- Fixed wall round a smooth spinning drum. Together they push thin gas away from the inlet, after the pump's last blades.
- Heights start at the rear face of the last vane row, a split disc 75.7 mm across and 0.5 thick that this part must hold together. The ring before it has a 75.9 mm nose. Six notches in the disc's rim reach in to 71 mm across; gas that creeps back behind the rings must return through them to the bore.
- The last blades, 69 mm across, spin from 1 to 3.5. The 60 mm drum runs from 6 to 35.5, at 72,000 rpm, anticlockwise seen from the base.
- The base's spigot meets the part at 7; its 72 mm bore runs on to a floor at 37. The housing's bore is 78 mm.
- Growth, float, pilots and run-out can bring the drum 0.29 mm nearer the wall.
- Clamped with 19 kN. Gas must leave past the far end.
- 1,500 a year.

The gap to the drum decides the pumping, so it is as small as the 0.29 mm of possible movement allows: 0.3 mm, a bore of 60.6 mm. Bore and locating diameter are turned in one chucking, in 6061.

Twelve right-handed channels, 3 mm wide along the axis and 2 mm deep, have a lead of 48 mm. With this rotation the drum drags gas along them toward the base. They are open at both ends, which lets the threading tool run out. The part ends at 35.5, leaving 1.5 mm for the gas to turn at the floor.

A 77.95 mm flange up to 7 is clamped with the stack, and a 71.98 mm sleeve centres the part in the base. The front 5 mm is bored to 70 mm to clear the last blades. A recess 76 mm across and 1 mm deep holds the disc halves. A 0.8 mm chamfer at the mouth of the 70 mm bore reaches 0.3 mm under the disc's notches, and so opens them to the bore.

CAD program (CadQuery, mm):

```python
"""Drag stator."""

from itertools import accumulate
import cadquery as cq

EDGE = 0.3
SLIP = 0.02  # play of a pilot, taken off the male part
INLET_BORE = 70
STACK_Z, STACK_D, STACK_PLAY = 28, 78, 0.05  # the housing's shoulder, counted like BASE_Z and DISC_Z from the pump's inlet; its bore; the rings' play in it
NEST_D = 76
NEST_L = 1
NEST_EDGE = 0.2
BASE_Z = 74
SPIGOT_L = 8
DRAG_SEAT_D = 72
DISC_T = 0.5
NOTCH_MOUTH = 0.8
STEEP = {"hub": 32, "angle": 25, "pitch": 9.5}  # rotor hub that it rings, vane angle, distance from the disc before
FLAT = {"hub": 44, "angle": 20, "pitch": 7}
STAGES = [STEEP, STEEP, FLAT, FLAT, FLAT]
DISC_Z = list(accumulate([stage["pitch"] for stage in STAGES[1:]], initial=STACK_Z))
DRUM_D = 60
DRAG_L = 35.5
DRAG_START = 5
DRAG_GAP = 0.3
CHANNELS = 12
CHANNEL_LEAD = 48
CHANNEL_W = 3
CHANNEL_DEEP = 2
DRAG_Z = DISC_Z[-1] + DISC_T
DRAG_FLANGE = BASE_Z - SPIGOT_L - DRAG_Z
DRAG_BORE = DRUM_D + 2 * DRAG_GAP


def boss(d, z0, z1):
    """A cylinder on the z axis, between two heights."""
    return cq.Workplane("XY", origin=(0, 0, z0)).circle(d / 2).extrude(z1 - z0)


def drag_channel(d, deep, start, lefthand=False):
    """One turn of a helical channel in a wall of this diameter."""
    helix = cq.Wire.makeHelix(CHANNEL_LEAD, CHANNEL_LEAD, d / 2, center=cq.Vector(0, 0, start), lefthand=lefthand)
    return (
        cq.Workplane("XZ")
        .moveTo(d / 2, start + CHANNEL_W / 2)
        .rect(2 * deep, CHANNEL_W)
        .sweep(cq.Workplane(obj=helix), isFrenet=True)
    )


channel = drag_channel(DRAG_BORE, CHANNEL_DEEP, 0)  # right-handed, so that the drum drags the gas toward the base
stator = (
    boss(STACK_D - STACK_PLAY, -NEST_L, DRAG_FLANGE)
    .faces("<Z").edges().chamfer(NEST_EDGE)
    .union(boss(DRAG_SEAT_D - SLIP, DRAG_FLANGE, DRAG_L).faces(">Z").edges().chamfer(EDGE))
    .cut(boss(NEST_D, -NEST_L, 0))
    .cut(boss(INLET_BORE, 0, DRAG_START))
    .cut(boss(DRAG_BORE, 0, DRAG_L))
)
stator = (
    stator.edges("%CIRCLE")
    .filter(lambda e: abs(e.radius() - INLET_BORE / 2) < 1e-3 and abs(e.Center().z) < 1e-3)
    .chamfer(NOTCH_MOUTH)
)
for i in range(CHANNELS):
    stator = stator.cut(channel.rotate((0, 0, 0), (0, 0, 1), i * 360 / CHANNELS))

result = stator
```
